Under the drone's lowest bulkhead hangs a sensor pod. This piece joins the pod's cup to the bulkhead and houses a small computer.

Measure downward from the bulkhead's underside. The bulkhead is 3 mm thick and has four clearance holes for 2.9 mm tapping screws at radius 39.5 mm, at 0, 90, 180 and 270°. The computer is 64 × 30 mm, centred, and hangs down 14 mm. The cup's rim lies at 70 mm, 92 mm outside and 87.4 mm inside. Its four tapping screws come up at radius 39.5 mm, at 60, 150, 240 and 330°, and reach 7 mm past the rim.

Cooling air enters by eight 9 mm holes in the cup and must pass upward freely, with one thin cable. Ballast shells stand round the top 35 mm, from radius 54 mm outward. If the pod strikes the ground, expect 230 N of push along the axis. Yearly need: 120. Air: −10 to 60 °C.

The computer's corners lie 35 mm from the axis, so the upper chamber keeps the full 88 mm bore for 23.6 mm. The lower end matches the cup at 92 mm outside. Between them only air and one cable pass, and the shell narrows to 64 mm. Its 60 mm bore still has 2,830 mm² against 509 mm² in the eight inlets, so it doesn't throttle the fan.

A waist between two wide ends would need a split core in a mould. For 120 a year, sintered PA12 makes it in one piece with no tool.

The wall is 2 mm, but the outside rounding thins it to 1.4 mm at the lower shoulder's outer edge. A knock bends the sloping shoulders most: 230 N round a 78 mm circle is 0.94 N/mm, and at half their 14 mm width it gives about 10 MPa in the full wall. At the thin edge it is (2/1.4)² times as much, about 20 MPa. Sintered PA12 stands about 45 MPa, and some 30 MPa at 60 °C, so it bears the knock. Bosses grow out of the wall at both ends, 10 mm long at the top and 7.5 mm at the bottom, with 2.3 mm pilots for the tapping screws. The corners outside are rounded.

CAD program (build123d, mm):

```python
"""Pod neck. z runs up from the cup's rim, so the bulkhead's underside is at z = 70.

The Z_ constants are heights above the ground that the drone stands on."""

import math
from collections import namedtuple
from build123d import *

Z_BULKHEAD = 145
QUARTERS = (0, 90, 180, 270)
FLOOR_T = 3
POD_R = 46
POD_WALL = 2
POD_NECK_R = 32
Z_POD_SEAM = 72
Z_POD_SHOULDER = 86
Z_POD_WAIST = 117
POD_SCREW_R, POD_SCREW_AZ, POD_TOP_SCREW_R = 39.5, (60, 150, 240, 330), 39.5
COARSE = {2.5: 0.45, 3: 0.5, 4: 0.7, 5: 0.8}
PILOT = {2.2: 1.7, 2.9: 2.3}
RUN_OUT = 3  # pitches of drilled hole under a blind thread
HANG = (Align.CENTER, Align.CENTER, Align.MAX)
UP, DOWN = (0, 0, 1), (0, 0, -1)
Bore = namedtuple("Bore", "at along d depth kind sink pitch", defaults=("drill", 0, None))  # kind: drill, ream, tap, blind tap


def polar(r, azimuth, z=0):
    return Vector(r * math.cos(math.radians(azimuth)), r * math.sin(math.radians(azimuth)), z)


def drill(bores):
    """Cuts these holes in the piece that is being built."""
    for bore in bores:
        with Locations(Plane(bore.at, z_dir=-Vector(bore.along))):
            with Locations((0, 0, 0.6)):
                Cylinder(bore.d / 2, bore.depth + 0.6, align=HANG, mode=Mode.SUBTRACT)
            if bore.kind == "blind tap":
                core, floor = (bore.d - COARSE[bore.d]) / 2, bore.depth + RUN_OUT * COARSE[bore.d]
                Cylinder(core, floor, align=HANG, mode=Mode.SUBTRACT)
                with Locations((0, 0, -floor)):
                    Cone(0, core, 0.6 * core, align=HANG, mode=Mode.SUBTRACT)
            if bore.sink:
                Cone(0, bore.sink / 2, bore.sink / 2, align=HANG, mode=Mode.SUBTRACT)


def outline(points, plane=Plane.XY):
    """A face through points. A third number rounds that corner; a negative one chamfers it."""
    corners = []
    for before, (x, y, *size), after in zip(points[-1:] + points[:-1], points, points[1:] + points[:1]):
        here = Vector(x, y)
        back, on = ((Vector(p[:2]) - here).normalized() for p in (before, after))
        if not size:
            corners.append([here])
        elif size[0] < 0:
            corners.append([here - back * size[0], here - on * size[0]])
        else:
            angle = math.radians(back.get_angle(on)) / 2
            leg, rise = size[0] / math.tan(angle), size[0] / math.sin(angle) - size[0]
            corners.append([here + back * leg, here + (back + on).normalized() * rise, here + on * leg])
    with BuildSketch(plane) as sketch:
        with BuildLine():
            for corner, following in zip(corners, corners[1:] + corners[:1]):
                if len(corner) > 1:
                    (Line if len(corner) == 2 else ThreePointArc)(*corner)
                Line(corner[-1], following[0])
        make_face()
    return sketch.sketch


def half(points):
    """The half section (radius, height) of a round piece."""
    return outline(points, Plane.XZ)


top, waist, shoulder = Z_BULKHEAD - FLOOR_T - Z_POD_SEAM, Z_POD_WAIST - Z_POD_SEAM, Z_POD_SHOULDER - Z_POD_SEAM
inner, neck = POD_R - POD_WALL, POD_NECK_R - POD_WALL
with BuildPart() as piece:
    revolve(half([(POD_R, 0), (POD_R, 8, 5), (POD_NECK_R, shoulder, 3), (POD_NECK_R, waist - 5, 3), (POD_R, waist, 3), (POD_R, top), (inner, top),
                  (inner, waist + 1.4), (neck, waist - 3.6), (neck, shoulder - 1.4), (inner, 6.7), (inner, 0)]), Axis.Z)
    with BuildSketch():
        with PolarLocations(POD_SCREW_R + 1, 4, POD_SCREW_AZ[0]):
            SlotCenterToCenter(2, 7)
    extrude(amount=7.5)
    with BuildSketch(Plane.XY.offset(top)):
        with PolarLocations(POD_TOP_SCREW_R + 1, 4):
            SlotCenterToCenter(2, 7)
    extrude(amount=-10)
    drill([Bore(polar(POD_SCREW_R, a), UP, PILOT[2.9], 8) for a in POD_SCREW_AZ])
    drill([Bore(polar(POD_TOP_SCREW_R, a, top), DOWN, PILOT[2.9], 10) for a in QUARTERS])

result = piece.part
```
